A cat house has framed access doors, and this is the level member that joins a door's two stiles. Measure from the leaf's outer edge, top or bottom.

- The stiles are 354 mm apart, 20 mm thick and 30 mm wide. Their inner edges have a centred groove 6.4 mm wide and 7 mm deep along the full length.
- Clearance holes for 3.5 x 50 mm screws pass through the stiles, 11.5 mm from the leaf's edge.
- A 6 mm plywood panel fills the frame. Its edge lies 23 mm from the leaf's edge at the bottom, and 24.5 mm at the top.
- The same piece must serve at the bottom and, turned over, at the top.
- The leaf weighs about 1 kg and hangs from one stile, so the corners must stay square.
- Outdoors, painted.
- 30,000 a year.

The corners must hold the leaf square, so each joint gets a tenon, glue and a screw. I make the rail from spruce, 20 x 30 mm, to match the stiles.

One edge has a groove 6.4 mm wide and 7 mm deep. It covers the panel's edge at either end of the leaf, and its floor lies 23 mm from the leaf's edge. That leaves the panel 1.5 mm of room at the top. The lips beside it are 6.8 mm thick.

The tenons are 6.2 mm thick and 6.5 mm long, so they drop into the groove that the stiles already have, and no mortise is needed. The rail measures 354 mm between shoulders and 367 mm overall. A 2.5 mm pilot, 27 mm deep, enters each tenon 11.5 mm from the plain edge, midway up the 23 mm of wood below the groove. The piece is symmetrical end to end, so it can be turned over for the top.

CAD program (OpenSCAD, mm):

```openscad
// Door rail.

$fn = 96;

DEPTH = 520;
// frame sections and their eased edges
THICK = 20;
FACE = 30;
EASE = 1;
SIDE = DEPTH - 2 * THICK;        // width of the house's frame round the door
SIDE_SPAN = SIDE - 2 * FACE;
PLY_T = 6;
GROOVE = 7;
TENON = 6.5;
TENON_FIT = 0.2;
PLY_SLOT = PLY_T + 0.4;
SCREW_Z = (FACE - GROOVE) / 2;   // middle of the tenon's height
DOOR_GAP = 3;
DOOR_W = SIDE_SPAN - 2 * DOOR_GAP;
RAIL_SCREW = [3.5, 50];
// screw diameter, pilot diameter, clearance diameter
DRILLS = [[4, 3, 4.5], [3.5, 2.5, 4], [3, 2, 3.5], [2.9, 2, 3.5]];
eps = 0.01;

function pilot(screw) = [for (row = DRILLS) if (row[0] == screw) row[1]][0];

// A rail along x, with its shoulders span apart.
module rail(span, slot) {
    difference() {
        rotate([90, 0, 90])
            linear_extrude(height = span, center = true)
                eased_section();
        // groove
        translate([-span / 2 - 1, -slot / 2, FACE - GROOVE])
            cube([span + 2, slot, 2 * GROOVE]);
    }
    // tenons
    translate([-span / 2 - TENON, -(slot - TENON_FIT) / 2, 0])
        cube([span + 2 * TENON, slot - TENON_FIT, FACE - GROOVE]);
}

module eased_section() {
    hull() {
        translate([-THICK / 2, EASE])
            square([THICK, FACE - 2 * EASE]);
        translate([-THICK / 2 + EASE, 0])
            square([THICK - 2 * EASE, FACE]);
    }
}

// Pilots along a rail, through both its tenons.
module end_pilots(span, z) {
    diameter = pilot(RAIL_SCREW[0]);
    depth = RAIL_SCREW[1] - (FACE - TENON) + 0.5;
    for (end = [1, -1])
        translate([end * (span / 2 + TENON - depth), 0, z])
            rotate([0, end * 90, 0])
                cylinder(d = diameter, h = depth + eps);
}

difference() {
    rail(DOOR_W - 2 * FACE, PLY_SLOT);
    end_pilots(DOOR_W - 2 * FACE, SCREW_Z);
}
```
